Each leg of a climbing toy hangs on cranks, and this wheel is the driven one. Heights run outward from the inner face of its teeth. It turns in an oiled 14.8 mm wall opening, between a thrust face at 2.0 and the outside at 3.2 mm. An idler of 16 teeth, module 0.5, shifted out by 0.2 module, lies 11.6 mm away, with its teeth from -0.3 to +1.2 mm, and must turn 30/16 times as fast. The leg's bar has a 6 mm eye, spans 4.5 to 8.5 mm and must circle at a 4 mm radius. A bolt with a 2.5 mm shank, lugs 3.6 × 1.5 mm and pips 4.4 mm across keeps it there after a quarter turn. Inward, a 4 × 2 mm bar arrives, ending at +0.5 mm, and a 4 mm square socket or a 5.3 mm ring binds bar and wheel together from -2.8 to -7.4 mm. Two of these wheels share a shaft, facing apart, with their cranks half a turn out of step. Worst load: 28 N at the crank, 113 N mm. Quantity: 400,000 a year.

I let the rim be the bearing. A crank pin at 4 mm with a 6.5 mm collar reaches 7.25 mm, just inside a 14.6 mm journal, so wheel and crank are one acetal moulding that passes through the wall. The rim costs some friction, hence the oil.

There are 30 teeth. A flange 0.4 mm thick beside them takes thrust and tilt on the wall. Below 1.5 mm the crank's collar is cut back to the teeth's root circle, 13.75 mm across, which the idler's tips clear by 0.1 mm. A full collar would fill two tooth gaps from 0.9 mm up, out to a radius of 7.2 mm, while the idler's tips reach in to 7.0 mm, so the gears would foul by 0.2 mm in every turn. The 5.8 mm pin is hollow. With 28 N at the middle of the bar, it bends by only about 4 MPa. Its mouth is a keyhole 1.5 mm deep, behind which ribs stop the bolt after a quarter turn and grooves catch its pips.

On the inside, a half-post fills the free side of the square socket, and a fork grips the bar's end against kinking. Because the post lies beside the centre, turning a second wheel to face the other way puts its pin opposite. One mould therefore serves both ends.

The part in build123d (millimetres):

```python
"""Driven wheel."""

from math import acos, copysign, cos, degrees, pi, radians, sin, tan
from build123d import *

THROW = 4
DRAFT = 0.6
LEAD_IN = 0.3
PRESSURE_ANGLE, BACKLASH = 20, 0.04
CRANK_MODULE = 0.5
WHEEL_TEETH = 30
SQUARE, POST_END, POST_SHOULDER = 4, 2.9, 7.5  # cross shaft: its side, and the end and shoulder of a wheel's post, measured from the robot's middle like WHEEL_X, PIN_END and BAR_X
SLEEVE_BORE = 5.3
SHAFT_PLAY = 0.04
JAW = 1
WHEEL_X = 10.2
TEETH_W = 1.5
WHEEL_T = 3.4
WHEEL_PLATE = 1.2
JOURNAL_D, WHEEL_POCKET_D = 14.6, 11.9
THRUST_D, THRUST_T = CRANK_MODULE * (WHEEL_TEETH + 2), 0.4  # a flange beside the teeth takes thrust and tilt
PIN_D, PIN_END, PIN_BORE, PIN_LEDGE, PIN_FOOT, COLLAR_D = 5.8, 18.8, 3.7, 1.5, 0.9, 6.5  # crank pin, hollow for its bolt
BOLT_SHANK = 2.5
BOLT_LUG = 1.5
BOLT_LOCKED = 135
BOLT_GROOVE = PIN_BORE + 0.5
BAR_X = 14.7


def polar(radius, angle):
    return radius * cos(radians(angle)), radius * sin(radians(angle))


def outline(points, plane=Plane.XY):
    """A polygon on a plane, facing the plane's way."""
    area = sum(a[0] * b[1] - b[0] * a[1] for a, b in zip(points, [*points[1:], points[0]]))
    with BuildSketch(plane) as sketch:
        Polygon(*(points if area > 0 else points[::-1]), align=None)
    return sketch.sketch


def disc(diameter, centres=((0, 0),), plane=Plane.XY):
    with BuildSketch(plane) as sketch:
        with Locations(*centres):
            Circle(diameter / 2)
    return sketch.sketch


def oblong(u0, u1, v0, v1, plane=Plane.XY):
    return outline([(u0, v0), (u1, v0), (u1, v1), (u0, v1)], plane)


def level(z):
    return Plane.XY.offset(z)


def turned(points, x=0.0):
    """Adds a body of revolution from its outline (r, z), about an upright axis at x."""
    revolve(outline([(x + r, z) for r, z in points], Plane.XZ), Axis((x, 0, 0), (0, 0, 1)))


def tooth_ring(teeth, module, shift=0.0, turn=0.0, addendum=1.0, dedendum=1.25):
    """Involute teeth; the first points along x, turned by turn."""
    angle, pitch = radians(PRESSURE_ANGLE), module * teeth / 2
    base, tip, root = pitch * cos(angle), pitch + module * (addendum + shift), pitch - module * (dedendum - shift)
    start = max(base, root)

    def flank(radius, side, middle):
        roll = acos(min(base / radius, 1))
        half = (pi / 2 + 2 * shift * tan(angle) - BACKLASH / module) / teeth + tan(angle) - angle - tan(roll) + roll
        return polar(radius, middle + side * degrees(half))

    edges = []
    for k in range(teeth):
        middle = turn + 360 * k / teeth
        edges += [Edge.make_three_point_arc(*(flank(r, side, middle) for r in (start, (start + tip) / 2, tip))) for side in (-1, 1)]
        edges.append(Edge.make_line(flank(tip, -1, middle), flank(tip, 1, middle)))
        gap = [flank(start, 1, middle), polar(root, middle + 180 / teeth), flank(start, -1, middle + 360 / teeth)]
        if root < start - 0.05:
            gap[1:2] = [flank(root, 1, middle), flank(root, -1, middle + 360 / teeth)]
        edges += [Edge.make_line(a, b) for a, b in zip(gap, gap[1:])]
    face = Face(Wire(edges))
    return face if face.normal_at().Z > 0 else -face


def bolt_way(plane, locked):
    """The keyhole in a crank pin, or with locked the room beyond it: a quarter turn between two ribs, with a groove at each end for the bolt's pips."""
    with BuildSketch(plane) as way:
        with Locations((THROW, 0)):
            Circle(BOLT_SHANK / 2 + (0.15 if locked else 0.05))
            SlotOverall(BOLT_GROOVE, BOLT_LUG + 0.15, rotation=BOLT_LOCKED - 90)
            if locked:
                SlotOverall(BOLT_GROOVE, BOLT_LUG + 0.15, rotation=BOLT_LOCKED)
        if locked:
            for middle in (BOLT_LOCKED - 45, BOLT_LOCKED + 135):
                quarter = outline([(0, 0), polar(PIN_D, middle - 45), polar(PIN_D, middle + 45)])
                add(Pos(THROW, 0) * (disc(PIN_BORE) & quarter))
    return way.sketch


def crank_wheel(tooth_turn):
    top, rim, flange = PIN_END - WHEEL_X, JOURNAL_D / 2, TEETH_W + THRUST_T
    collar, r = BAR_X - 0.1 - WHEEL_X, PIN_D / 2
    with BuildPart() as wheel:
        extrude(tooth_ring(WHEEL_TEETH, CRANK_MODULE, turn=tooth_turn), TEETH_W)
        turned([(0, TEETH_W), (THRUST_D / 2 + 0.05, TEETH_W), (THRUST_D / 2 + 0.05, flange), (rim, flange), (rim, WHEEL_T - LEAD_IN), (rim - LEAD_IN, WHEEL_T), (0, WHEEL_T)])
        extrude(disc(WHEEL_POCKET_D), WHEEL_T - WHEEL_PLATE, mode=Mode.SUBTRACT)
        extrude(outline([(-4.4, 0), (0.5, -0.5), (0.5, 0.5)], level(WHEEL_T)), -0.3, mode=Mode.SUBTRACT)  # timing mark
        turned([(0, TEETH_W), (COLLAR_D / 2, TEETH_W), (COLLAR_D / 2, collar), (r, collar), (r - 0.05, top - LEAD_IN), (r - 0.05 - LEAD_IN, top), (0, top)], THROW)
        with BuildSketch(level(PIN_FOOT)):  # beside the teeth the collar ends inside their rim, and leaves the gaps open for the idler
            with Locations((THROW, 0)):
                Circle(COLLAR_D / 2)
            Circle(WHEEL_POCKET_D / 2 + 0.5, mode=Mode.INTERSECT)
        extrude(amount=TEETH_W - PIN_FOOT)
        extrude(bolt_way(level(top - PIN_LEDGE), locked=True), PIN_FOOT + PIN_LEDGE - top, taper=-DRAFT, mode=Mode.SUBTRACT)
        extrude(bolt_way(level(top), locked=False), -PIN_LEDGE, mode=Mode.SUBTRACT)
    return wheel.part


def half_square(plane, side=1):
    """One half of the cross shaft's section; its corners are rounded to the ring's bore."""
    with BuildSketch(plane) as half:
        with Locations((0, side * SQUARE / 4)):
            Rectangle(SQUARE, SQUARE / 2)
        Circle((SLEEVE_BORE - SHAFT_PLAY) / 2, mode=Mode.INTERSECT)
    return half.sketch


def half_post(z, length, side=1):
    """A length of one half of the cross shaft from z, with a lead-in at its end."""
    end = z + length
    extrude(half_square(level(z), side), length - copysign(LEAD_IN, length))
    extrude(half_square(level(end - copysign(LEAD_IN, length)), side), copysign(LEAD_IN, length), taper=30)


root, shoulder, side = WHEEL_T - WHEEL_PLATE, POST_SHOULDER - WHEEL_X, (SQUARE + SHAFT_PLAY) / 2
with BuildPart() as wheel:
    add(crank_wheel(0))
    extrude(oblong(-side - JAW, side, -side - JAW, side + 0.3, level(root)), shoulder - root, taper=DRAFT)
    extrude(oblong(-side, side + 0.1, -side, 0, level(shoulder)), PIN_FOOT - shoulder, mode=Mode.SUBTRACT)  # fork for the bar's end
    half_post(shoulder, POST_END - POST_SHOULDER)  # beside the bar, so that a pair is half a turn apart

result = wheel.part
```
